- Carries and drives one auger of a tiller. Heights are from the top face of the cage's bottom plate.
- Two bearing units with 25 mm bores: inner rings at −32 to −5 and at 333 to 360 mm.
- Sprocket: bore 25 mm, chain line at 395, 8 mm cross hole at 409, hub top at 419.
- Auger socket: bore 25.2 mm; its shoulder meets the shaft's end at −110.5; an M6 shear bolt crosses at −80.
- Above, a plate at 482 to 487 is the top of the chain's guard. It has a 36 mm hole for the shaft, which must not let a finger in; a lid closes the space at 605.
- Loads: 23 N·m in work, 98 N·m peak; 2.8 kN chain pull in a jam; 400 N sideways on the auger, 676 mm below the lower bearing.
- Wet soil. 20 a year.

All bores suit a 25 mm shaft, so it is one plain diameter. C45 bar ground to f7, 20 to 41 µm under size, fits them even with 8 µm of zinc all round, and only sawing, two cross holes and plating remain.

The side push is the worst load: 400 N × 676 mm = 270 N·m, or 176 MPa at the lower bearing. The jammed chain pulls 49 mm above the upper bearing's middle and causes about 90 MPa there.

An 8 mm hole takes the sprocket's pin. It lies above the chain line, on the shaft's free end, so it sees torque but little bending from the chain. The lower hole is 6.4 mm for the shear bolt.

The shaft is 630 mm long and ends 33 mm above the upper plate. The stretch above the sprocket's hub carries no load, but it must stay as far as the plate's top: it fills the plate's 36 mm hole to a gap of 5.5 mm all round. Without it a finger could reach the turning hub, 68 mm below the plate's top. Nothing needs the last 30 mm: a 600 mm shaft would still end 3 mm above the plate. Zinc plating protects the bare parts.

CAD program (CadQuery, mm):

```python
"""Far shaft, upright; z = 0 is its lower end, at -110.5 in the brief's heights."""

import cadquery as cq

SHAFT_D = 25
SHAFT_FOOT = -110.5
CHAIN_Z = 395
DRIVE_PIN_D = 8
SPROCKET_PIN_Z = 14
SHEAR_HOLE, SHEAR_Z = 6.4, -80  # an M6 bolt of class 4.6, which lets go at about 120 N m, before chain or pins
SHAFT_HOLES = [(SHEAR_Z, SHEAR_HOLE), (CHAIN_Z + SPROCKET_PIN_Z, DRIVE_PIN_D)]
length = 630

piece = cq.Workplane("XY").circle(SHAFT_D / 2).extrude(length)
for z, d in SHAFT_HOLES:
    piece = piece.cut(
        cq.Workplane("YZ").center(0, z - SHAFT_FOOT).circle(d / 2).extrude(SHAFT_D, both=True)
    )

result = piece
```
